Quiet running is the point of this piece: the soft outside of an idle roller that rolls on a curtain rod. It sits on a hard acetal core, 14.6 mm across, falling to 14.3 mm at its ends, 19.2 mm long, with a ridge 4 mm wide and 15.4 mm across round its middle. The rod must touch 9.2 mm from the axis, with up to 36 N on a short patch. The roller turns in a window 19.4 mm wide and 21 mm long. It carries no drive torque. Rods are painted or plated and mustn't be scratched. The need is 800,000 a year.

At 800,000 a year a separate sleeve, pulled on by hand, makes no sense. The tread is a second shot of TPE over the core, in the same kind of mould.

It hardly sticks to acetal, but needn't: the roller only idles, and the core's ridge locks the tread sideways. The ring is 20 mm long and 18.4 mm across, which leaves 0.5 mm on each side of the window. It is about 1.9 mm thick, and 1.5 mm over the ridge, enough to cushion the rod.

The outer edges have a radius of 1.2 mm, so a rod that bears near an end meets no sharp edge. There are 48 fine grooves along the roller, 0.25 mm deep and about 0.4 mm wide. They are so shallow that the rod still runs on an almost even surface, and they run straight along the axis, so the ring leaves the mould that way.

The model, in CadQuery:

```python
"""Roller tread."""

import cadquery as cq

WINDOW_S = (10.9, 31.9)
ROLLER_D, ROLLER_L, ROLLER_RIBS, ROLLER_HUB_D, ROLLER_GROOVE = 18.4, 20, 48, 14.6, 0.25


def about(middle, width):
    return middle - width / 2, middle + width / 2


def turned(*profile):
    """A profile of radius and height, revolved about Z."""
    return cq.Workplane("XZ").polyline(profile).close().revolve(360, (0, 0, 0), (0, 1, 0))


ROLLER_S = about(sum(WINDOW_S) / 2, ROLLER_L)


def roller_hub_rim():
    """The ridge in the middle keys the tread."""
    r, middle = ROLLER_HUB_D / 2, sum(ROLLER_S) / 2
    return [(r - 0.15, ROLLER_S[0] + 0.4), (r, middle - 2), (r + 0.4, middle), (r, middle + 2), (r - 0.15, ROLLER_S[1] - 0.4)]


rim, r = roller_hub_rim(), ROLLER_D / 2
part = (
    turned((rim[0][0], ROLLER_S[0]), *rim, (rim[-1][0], ROLLER_S[1]), (r, ROLLER_S[1]), (r, ROLLER_S[0]))
    .edges(cq.selectors.RadiusNthSelector(-1))
    .fillet(1.2)
)
groove = (
    cq.Workplane("XY")
    .polyline([(-ROLLER_GROOVE, -0.06), (0.1, -0.25), (0.1, 0.25), (-ROLLER_GROOVE, 0.06)])
    .close()
    .extrude(WINDOW_S[1])
    .val()
)
grooves = cq.Workplane("XY").polarArray(r, 0, 360, ROLLER_RIBS).eachpoint(lambda loc: groove.moved(loc))

result = part.cut(grooves)
```
